A swivelling handle turns on this pin at the end of a hand crank. From the crank bar's face (z = 0, toward the handle), the bar is 10 mm thick with an 8.2 mm hole whose mouth opens to 9.6; behind it come a 7 mm spacer and a 6 mm steel disc with an M8 thread, whose back at z = −23 must stay smooth. The handle's bronze bush has a 10.03 mm bore and lies from z = 6.1 to 26.1, with 4.4 mm of room beyond it for whatever holds the handle on. The user's hand pulls at z = 71 with 300 N often, and with 700 N once in a fall; twenty a year.

The pull bends the journal hardest where it leaves its collar, 65 mm from the hand: 700 × 65 / 97 = 470 MPa. That rules out plain carbon steel. 42CrMo4 yields at about 750. The frequent 300 N gives 300 × 65 / 97 = 201 MPa, and its direction goes round the pin with each turn of the crank. A sharp corner between journal and collar would about double this to 400, as much as the steel endures, so the pin might crack there in time. That corner therefore has a 0.6 mm fillet, ground smooth, which brings the stress to about 340. The handle's designer is asked for a 0.6 mm chamfer in the bush's bore at the collar's end to clear it; without that the bush would stop 0.4 mm from the collar and cover the edge of the clip's groove.

The pin is turned from both ends. Its M8 tail screws into the disc, ends flush with the back, and clamps bar, spacer and disc together. The collar is 6 mm high and milled to a 16 mm hexagon, so an ordinary spanner tightens it. At 25 N m it clamps with about 15 kN. The collar bears on a ring from 9.6 to 16 mm, whose core radius is (16² + 9.6²) / (8 × 16) = 2.7 mm. Leaning with 300 N so needs 300 × 71 / 2.7 = 7900 N, or about 8 kN, to keep the collar seated; a 700 N grab needs 18 kN, more than the 15 there are, and lifts one edge, so the neck must be tested at that load. Under the collar a 0.6 mm fillet eases the neck, and the bar's wider mouth makes room for it.

The journal is 9.96 mm, a running fit. An E-clip's groove starts at z = 26.2, and the end at 29.25 stays within the room beyond the bush.

CAD program (FreeCAD, mm):

```python
"""Crank pin. Its hexagon bears on the bar at z = 0, and its M8 tail screws into the disc, flush with its back. With thread locker and 25 N m it clamps with 15 kN; 300 N on the grip needs 8."""

import math
import FreeCAD as App
import Part
from FreeCAD import Vector

LEAD_IN = 0.5
RUN_FIT = 0.04  # on the diameter, off the shaft
SIDE_PLAY = 0.2
PIN_D = 12
PIN_TAIL = 2
CLIP_GROOVE_D, CLIP_GROOVE_W = 9, 1.15  # DIN 6799 size 9
DISC_AT = 9
BAR_T = 10
BAR_AT = 22
CRANK_HEXAGON = (16, 18)
CRANK_NECK_R = 0.6
CRANK_JOURNAL_R = 0.6  # between journal and collar, ground smooth; the bush's bore needs a 0.6 mm chamfer to clear it
HANDLE_AT = 50
HUB_PROUD = 12
HUB_L = 20
HUB_AT = HANDLE_AT - HUB_PROUD
CRANK_PIN_D, CRANK_PIN_GROOVE = 10, (8, 1.05)  # DIN 6799 size 8


def turned(*corners):
    """The half section of a round piece, from (diameter, z) corners."""
    points = [Vector(0, d / 2, z) for d, z in corners]
    return Part.Face(Part.makePolygon(points + points[:1]))


def clip_end(z, way, d=PIN_D - RUN_FIT, groove=(CLIP_GROOVE_D, CLIP_GROOVE_W)):
    """Corners of a pin's end, from the clip's groove at z out to the axis."""
    end = z + way * (groove[1] + PIN_TAIL)
    return [(d, z), (groove[0], z), (groove[0], z + way * groove[1]), (d, z + way * groove[1]), (d, end - way * LEAD_IN), (d - 2 * LEAD_IN, end), (0, end)]


CRANK_PIN_COLLAR = HUB_AT - BAR_AT - BAR_T
CRANK_PIN_TAIL = BAR_AT + BAR_T - DISC_AT
CRANK_PIN_CLIP = CRANK_PIN_COLLAR + HUB_L + SIDE_PLAY
CRANK_PIN_SCREW = [(0, -CRANK_PIN_TAIL), (6.4, -CRANK_PIN_TAIL), (8, 0.8 - CRANK_PIN_TAIL), (8, 0), (CRANK_HEXAGON[1], 0)]
CRANK_PIN_JOURNAL = [(CRANK_HEXAGON[1], CRANK_PIN_COLLAR), (CRANK_PIN_D - RUN_FIT, CRANK_PIN_COLLAR), *clip_end(CRANK_PIN_CLIP, 1, CRANK_PIN_D - RUN_FIT, CRANK_PIN_GROOVE)]


def hexagon_face(flats):
    r = flats / math.sqrt(3)
    points = [Vector(r * math.cos(math.radians(60 * k)), r * math.sin(math.radians(60 * k)), 0) for k in range(6)]
    return Part.Face(Part.makePolygon(points + points[:1]))


def smallest_circle(shape, z):
    """The circular edge of least radius at height z."""
    circles = [e for e in shape.Edges if isinstance(e.Curve, Part.Circle) and abs(e.CenterOfMass.z - z) < 0.01]
    return min(circles, key=lambda e: e.Curve.Radius)


pin = turned(*CRANK_PIN_SCREW, *CRANK_PIN_JOURNAL).revolve(Vector(0, 0, 0), Vector(0, 0, 1), 360)
pin = pin.makeFillet(CRANK_NECK_R, [smallest_circle(pin, 0)])
pin = pin.makeFillet(CRANK_JOURNAL_R, [smallest_circle(pin, CRANK_PIN_COLLAR)])
hexagon = hexagon_face(CRANK_HEXAGON[0]).extrude(Vector(0, 0, CRANK_PIN_COLLAR))
pin = pin.cut(Part.makeCylinder(CRANK_HEXAGON[1], CRANK_PIN_COLLAR).cut(hexagon))

result = pin
Part.show(result)
```
